This lid shuts a small ASA cup that holds a pool cleaner's ceramic ballast, and has to keep water out for good at 3 m depth. Measured from the cup's closed face, the rim lies at 27.7 mm, the ballast's top at 24.6 mm, and nothing may stand beyond 30 mm; the rim is 58 × 23 mm outside and 54 × 19 mm inside. The ballast must not be touched, even when a parcel is dropped, and 50,000 lids a year are joined to their cups on a fast line.

The joint must be tight and quick, so I weld it ultrasonically and mould the lid in the cup's own ASA. The plate is 58 × 23 mm and 2 mm thick. A ridge 0.3 mm high and 0.6 mm wide at its foot runs round it over the middle of the cup's wall, where it is to melt first and start the weld. It comes to a point of 90°, with a flat of only 0.02 mm left on its crest. A crest as wide as the foot couldn't be trusted to give a watertight seam, since it spreads over 0.6 mm the energy that should melt it at a line.

Inside the ridge stands a spigot of 53.85 × 18.85 mm, which centres the lid with under 0.1 mm of play to each side. It is a hollow frame with 1.4 mm walls, so that the plate has no thick middle that would sink. It stands 2.3 mm high and, once the ridge has melted, ends 0.8 mm above the ballast.

Plate and ridge together reach 30 mm before welding. The outer edge is chamfered by 0.5 mm, the spigot's tip by 0.3 mm to find the mouth. A two-plate mould with no slides makes it.

CAD program (FreeCAD, mm):

```python
"""Weight lid. Its outer face lies on z = 0, and Z points into the cup, toward the closed face."""

import FreeCAD as App
import Part
from FreeCAD import Vector

WEIGHT_SIZE = (58, 23)
CASE_WALL, LID_THICK, LID_SPIGOT, WELD_RIDGE = 2, 2, 2, 0.3
size = WEIGHT_SIZE


def rounded_block(length, width, radius, z, height):
    """Block centred on the Z axis, standing on z, with its upright edges rounded."""
    block = Part.makeBox(length, width, height, Vector(-length / 2, -width / 2, z))
    return block.makeFillet(radius, edges_at(block, z + height / 2))


def edges_at(shape, z):
    """Edges whose centres lie at height z."""
    return [e for e in shape.Edges if abs(e.CenterOfMass.z - z) < 1e-4]


inside = [side - 2 * CASE_WALL - 0.15 for side in size]

plate = rounded_block(*size, 1.5, 0, LID_THICK)
plate = plate.makeChamfer(0.5, edges_at(plate, 0))

spigot_height = LID_SPIGOT + WELD_RIDGE
spigot = rounded_block(*inside, 1, LID_THICK, spigot_height)
spigot = spigot.makeChamfer(0.3, edges_at(spigot, LID_THICK + spigot_height))
spigot = spigot.cut(rounded_block(*(side - 2.8 for side in inside), 0.5, LID_THICK, spigot_height))

ridge = rounded_block(*(side - CASE_WALL + 0.6 for side in size), 1.2, LID_THICK, WELD_RIDGE)
ridge = ridge.cut(rounded_block(*(side - CASE_WALL - 0.6 for side in size), 0.6, LID_THICK, WELD_RIDGE))
# The ridge comes to a point of 90 degrees, at which the weld starts; a flat of 0.02 is left on it
crest = LID_THICK + WELD_RIDGE
ridge = ridge.makeChamfer(WELD_RIDGE - 0.01, edges_at(ridge, crest))

result = plate.multiFuse([spigot, ridge]).removeSplitter()
Part.show(result)
```
